Design the upright plate that holds a drive servo at the rear of a small tracked robot; 600 are needed a year. Sizes run from the servo's shaft. The case, 40.6 x 19.8 mm, stands on end with its middle 10.1 mm above the shaft and enters from outside. Its ears take 4-40 screws, 48.5 x 10 mm apart. At its lower end a grommet 5 mm wide stands out 1.5 mm, with a 1.3 mm lead folded flat on it. Two 6 mm decks lie 19.05 mm apart, the shaft midway, with rear edges 11 mm ahead of it. The lower has a slot 6.25 mm square centred 20.7 mm ahead, and a notch open to the rear from 14.5 mm ahead; the upper has such a notch from 17.9 mm ahead. Notches are 6.25 mm wide. A moving bar ends 27.1 mm ahead. Stall torque is 0.33 N m; the track pulls 20 N, 21 mm outboard.

The plate has to frame the servo and carry its torque into two thin decks. It is 6 mm acrylic, laser-cut in one pass with its window, notch and four ear holes; a drill could crack the thin web beside the notch.

The upright is 35.5 x 59 mm with R6 outer corners. Its window, 20.3 x 41.1 mm, leaves 7.6 mm at the sides and 8.95 mm above and below. A tongue reaches forward between the decks to 26.5 mm ahead of the shaft, just short of the moving bar. Its 6 mm tab and the upright's heel both enter the lower deck, which resists the track's pull; the upright also passes through the upper deck's notch.

A rounded notch under the window lets the grommet through and leaves 2.25 mm beyond it for the 1.3 mm lead. The price is a web of only 1.5 mm to the nearest ear hole. Two screws at opposite corners take the stall torque, at 330 / 49.5 = 6.7 N each.

CAD program (FreeCAD, mm):

```python
"""Servo plate, drawn flat: ahead is -x and up is +y. Origin on the servo's shaft; DRIVE_Y, HEEL_Y, TONGUE_FRONT and TONGUE_TAB_Y run from the robot's middle. The upright frames the servo; its tongue lies between the decks."""

import FreeCAD as App
import Part
from FreeCAD import Vector

INCH = 25.4
NO4_HOLE = 3.1
STANDOFF_L = 3 / 4 * INCH
SHEET = 6  # set to each lot's measured thickness before cutting: the decks' slots are cut to suit
ENTRY = 0.5  # lead-in on the tab
DRIVE_Y = 81
UPRIGHT_W, UPRIGHT_H, UPRIGHT_R = 35.5, 59, 6
TONGUE_FRONT = 54.5
TONGUE_TAB_Y, TONGUE_TAB_L, HEEL_Y = 60.3, 6, 66.6
LEAD_NOTCH = 3.75  # passes the servo's grommet with its lead folded flat on it
SERVO_L = 40.6
SERVO_W = 19.8
SERVO_AXIS = 10.2
SERVO_MID = SERVO_L / 2 - SERVO_AXIS
SERVO_PLAY = 0.5
EAR_PITCH = (48.5, 10)
GROMMET = (1.5, 5, 3.4)


def corners_at(shape, *points):
    return [e for e in shape.Edges
            if any(e.CenterOfMass.distanceToPoint(Vector(x, y, SHEET / 2)) < 1e-3 for x, y in points)]


gap, front = STANDOFF_L / 2, -UPRIGHT_W / 2
bottom, top = SERVO_MID - UPRIGHT_H / 2, SERVO_MID + UPRIGHT_H / 2
heel = HEEL_Y - DRIVE_Y
tongue_end = TONGUE_FRONT - DRIVE_Y
tab_front, tab_back = [TONGUE_TAB_Y - DRIVE_Y + e * TONGUE_TAB_L / 2 for e in (-1, 1)]
tab_end = -gap - SHEET

outline = [
    (heel, bottom),
    (-front, bottom),
    (-front, top),
    (front, top),
    (front, gap),
    (tongue_end, gap),
    (tongue_end, -gap),
    (tab_front, -gap),
    (tab_front, tab_end),
    (tab_back, tab_end),
    (tab_back, -gap),
    (heel, -gap),
]
frame = Part.makePolygon([Vector(x, y, 0) for x, y in outline + outline[:1]])
plate = Part.Face(frame).extrude(Vector(0, 0, SHEET))
plate = plate.makeFillet(UPRIGHT_R, corners_at(plate, (heel, bottom), (-front, bottom), (-front, top), (front, top)))
plate = plate.makeChamfer(ENTRY, corners_at(plate, (tab_front, tab_end), (tab_back, tab_end)))

# standard servo window
window_w, window_l = SERVO_W + SERVO_PLAY, SERVO_L + SERVO_PLAY
plate = plate.cut(Part.makeBox(window_w, window_l, SHEET, Vector(-window_w / 2, SERVO_MID - window_l / 2, 0)))
for x in (-EAR_PITCH[1] / 2, EAR_PITCH[1] / 2):
    for y in (-EAR_PITCH[0] / 2, EAR_PITCH[0] / 2):
        plate = plate.cut(Part.makeCylinder(NO4_HOLE / 2, SHEET, Vector(x, SERVO_MID + y, 0)))

# lead notch, round at its foot and open to the window
notch_r = (GROMMET[1] + SERVO_PLAY) / 2
notch_y = -SERVO_AXIS - LEAD_NOTCH + notch_r
left, right = Vector(-notch_r, notch_y, 0), Vector(notch_r, notch_y, 0)
foot = Part.Arc(left, Vector(0, notch_y - notch_r, 0), right).toShape()
sides = Part.makePolygon([right, Vector(notch_r, 0, 0), Vector(-notch_r, 0, 0), left])
notch = Part.Face(Part.Wire([foot] + sides.Edges)).extrude(Vector(0, 0, SHEET))
plate = plate.cut(notch)

result = plate.removeSplitter()
Part.show(result)
```
